The cupboard of a tool cabinet needs a door for an opening 401 mm wide and 651 mm high, flush with the cabinet's front. It turns on two 6 mm pins, above and below, whose axis stands 18 mm from the left post and 10 mm behind the front face; the pins run in plastic bushes 8 mm across. On the right it closes against a strip 18.5 mm behind the face. A magnetic catch pulls with 40 N on that strip, 275.5 mm above the cupboard's floor, where a tongue widens the strip to 19 mm; the catch is held by two M3 screws 35 mm apart, 7.4 mm ahead of the strip. The door also carries an upright handle on three screws 250 mm apart, and a lock with a 19 mm barrel, 16 mm across its flats, whose cam reaches 35 mm and must pass behind the strip, which is 8 mm wide there. Shop visitors will lean on it and wipe it with solvents. 2,000 a year.

The door is a single pan, 395 x 645 mm, which leaves a 3 mm gap all round. Its flanges are 18.5 mm deep, so their edges meet the strip just as the face comes flush.

I use stainless 430, laser cut and folded, for solvents and knocks. One skin has to stay flat by itself, so it is 1.2 mm thick: (1.2 / 0.8)³ makes it 3.4 times as stiff as 0.8 mm sheet.

The hinge axis lies 15 mm inside the left edge. The farthest corner then swings on a radius of 17.2 mm and passes the post, 18 mm away. The bushes sit in 8 mm holes in the top and bottom flanges.

The lock is 20 mm from the right edge, at mid-height. Its cam reaches 20 mm past the near edge of the strip. The barrel's hole has flats, so it can't turn.

The handle is 36 mm inside the lock. The catch's two 3.4 mm holes are in the right flange.

CAD program (CadQuery, mm):

```python
"""Door: x = 0 is the middle of its width, y = 0 its face, z = 0 its lower edge, 3 mm above the cupboard's floor."""

import cadquery as cq

DOOR_T = 1.2
PLATE_T = 2.5
GAP = 3  # round door and drawer fronts
SIDE = 606
FRONT = -230
CASTOR_H = 170
SILL = 30
UNIT = 81
Z_FLOOR = CASTOR_H + SILL
Z_RAIL = Z_FLOOR + 8 * UNIT + GAP
POST = 38
X_POST = SIDE - POST
X_PARTITION = -137
MULLION = 30
PULL_PITCH = 200
PULL_HOLE = 4.5
DOOR_W, DOOR_H = X_POST + X_PARTITION - MULLION - 2 * GAP, Z_RAIL - Z_FLOOR - 2 * GAP
X_DOOR, Z_DOOR, DOOR_DEEP = GAP - X_POST + DOOR_W / 2, Z_FLOOR + GAP, 18.5
X_DOOR_PULL = -226
X_PIVOT = -550
Y_PIVOT = FRONT + 10
X_DOOR_LOCK, Z_DOOR_LOCK = X_PARTITION - MULLION - GAP - 20, Z_DOOR + DOOR_H / 2
BUSH_D = 8
CATCH_W = 14
CATCH_PROUD = 0.8
CATCH_SCREWS = (-17.5, 17.5)
Y_CATCH_SCREW, M3_HOLE = (CATCH_W + CATCH_PROUD) / 2, 3.4  # from its poles
Z_CATCH = Z_DOOR_LOCK - 50
LOCK_D = 19
LOCK_FLAT = 16
DOOR_PULL_SCREWS = [-PULL_PITCH * 1.25, 0, PULL_PITCH * 1.25]


def folded(plane, width, length, deep, t):
    """Sheet folded square into a channel, its length centred on the plane."""
    x, r = width / 2, 2 * t
    return (
        cq.Workplane(plane)
        .moveTo(-x, deep)
        .lineTo(-x, r)
        .tangentArcPoint((r - x, 0), relative=False)
        .lineTo(x - r, 0)
        .tangentArcPoint((x, r), relative=False)
        .lineTo(x, deep)
        .lineTo(x - t, deep)
        .lineTo(x - t, r)
        .tangentArcPoint((x - r, t), relative=False)
        .lineTo(r - x, t)
        .tangentArcPoint((t - x, r), relative=False)
        .lineTo(t - x, deep)
        .close()
        .extrude(length / 2, both=True)
    )


def lock_hole():
    hole = cq.Workplane("XZ").circle(LOCK_D / 2 + 0.1).extrude(PLATE_T, both=True)
    return hole.intersect(cq.Workplane("XY").box(LOCK_FLAT + 0.2, 4 * PLATE_T, 2 * LOCK_D))


def pan(width, height, deep, t):
    """A face on y = 0, standing on z = 0, with four flanges folded back."""
    corner = 2 * t
    middle = (0, 0, height / 2)
    upright = cq.Plane(origin=middle, xDir=(1, 0, 0), normal=(0, 0, 1))
    across = cq.Plane(origin=middle, xDir=(0, 0, 1), normal=(-1, 0, 0))
    sides = folded(upright, width, height - 2 * corner, deep, t)
    ends = folded(across, height, width - 2 * corner, deep, t)
    return sides.union(ends)


pull_holes = (
    cq.Workplane("XZ")
    .pushPoints([(X_DOOR_PULL - X_DOOR, DOOR_H / 2 + z) for z in DOOR_PULL_SCREWS])
    .circle(PULL_HOLE / 2)
    .extrude(PLATE_T, both=True)
)
bush_holes = (
    cq.Workplane("XY")
    .center(X_PIVOT - X_DOOR, Y_PIVOT - FRONT)
    .circle(BUSH_D / 2)
    .extrude(DOOR_H)
)
catch_holes = (
    cq.Workplane("YZ", origin=(DOOR_W / 2, 0, 0))
    .pushPoints([(DOOR_DEEP - Y_CATCH_SCREW, Z_CATCH - Z_DOOR + z) for z in CATCH_SCREWS])
    .circle(M3_HOLE / 2)
    .extrude(PLATE_T, both=True)
)

result = (
    pan(DOOR_W, DOOR_H, DOOR_DEEP, DOOR_T)
    .cut(pull_holes)
    .cut(lock_hole().translate((X_DOOR_LOCK - X_DOOR, 0, DOOR_H / 2)))
    .cut(bush_holes)
    .cut(catch_holes)
)
```
